A drone lands on four straight legs that lean outward 27.4° from upright. They are the only thing that gives at touchdown.

- Upper end: in a cast socket 15.3 mm square inside, which holds the leg's top 25 mm.
- One M5 screw enters through the socket's inboard wall, 14 mm from the leg's upper end, and draws the leg against that wall.
- Lower end: glued into a shoe's socket, 15.6 mm square.
- The ends lie 177 mm apart in height.
- Worst landing, on two feet: 1,050 N upward at the foot, 104 mm outside the socket's mouth, without lasting bend.
- As light as possible; outdoors.
- Need: 400 a year.

The landing bends the leg most at the socket's mouth: 1,050 N × 104 mm is 109 N m. The sockets set the outside at 15 mm square, so wall and alloy are what I can choose.

With a 1.5 mm wall and 2 mm corners the section modulus is 310 mm³, and the stress 350 MPa. That rules out 6061, which yields near 275 MPa. 7075-T6 yields at about 480, and a hollow section keeps the leg light and lets it flex.

I saw it from square tube to 199.4 mm, which is 177 mm of height along the lean, with both ends square. The only other feature is a 5.5 mm hole in the inboard wall, 14 mm from the top. A 1.5 mm wall is too thin for an M5 thread, so the screw passes through it into a separate tapped plug in the bore. The leg is anodised against weather.

CAD program (build123d, mm):

```python
"""Leg, drawn upright: its lower end lies on z = 0, and x points outboard."""

import math
from build123d import *

CLEAR = {2: 2.4, 2.5: 2.9, 3: 3.4, 4: 4.5, 5: 5.5}
LEG, LEG_WALL, LEG_R, LEG_LEAN = 15, 1.5, 2, 27.4
LEG_TOP_Z = 209
LEG_BOTTOM_Z = 32
LEG_SCREW_DOWN = 14
CUT = Mode.SUBTRACT


def tan(degrees):
    return math.tan(math.radians(degrees))


def card(length, width, r=0.0, x=0.0, y=0.0):
    """A rectangle, with round corners if r is given."""
    with BuildSketch() as s, Locations((x, y)):
        RectangleRounded(length, width, r) if r else Rectangle(length, width)
    return s.sketch


def disc(d, x=0.0, y=0.0):
    with BuildSketch() as s, Locations((x, y)):
        Circle(d / 2)
    return s.sketch


def bore(d, at, along, depth):
    """A round hole from a point along a direction."""
    extrude(Plane(origin=at, z_dir=along) * disc(d), depth, mode=CUT)


def tube_section(w, h, wall, r):
    return card(w, h, r) - card(w - 2 * wall, h - 2 * wall, r - wall)


LEG_L = (LEG_TOP_Z - LEG_BOTTOM_Z) * math.hypot(1, tan(LEG_LEAN))

with BuildPart() as p:
    extrude(tube_section(LEG, LEG, LEG_WALL, LEG_R), LEG_L)
    bore(CLEAR[5], (0, 0, LEG_L - LEG_SCREW_DOWN), (-1, 0, 0), LEG)

result = p.part
```
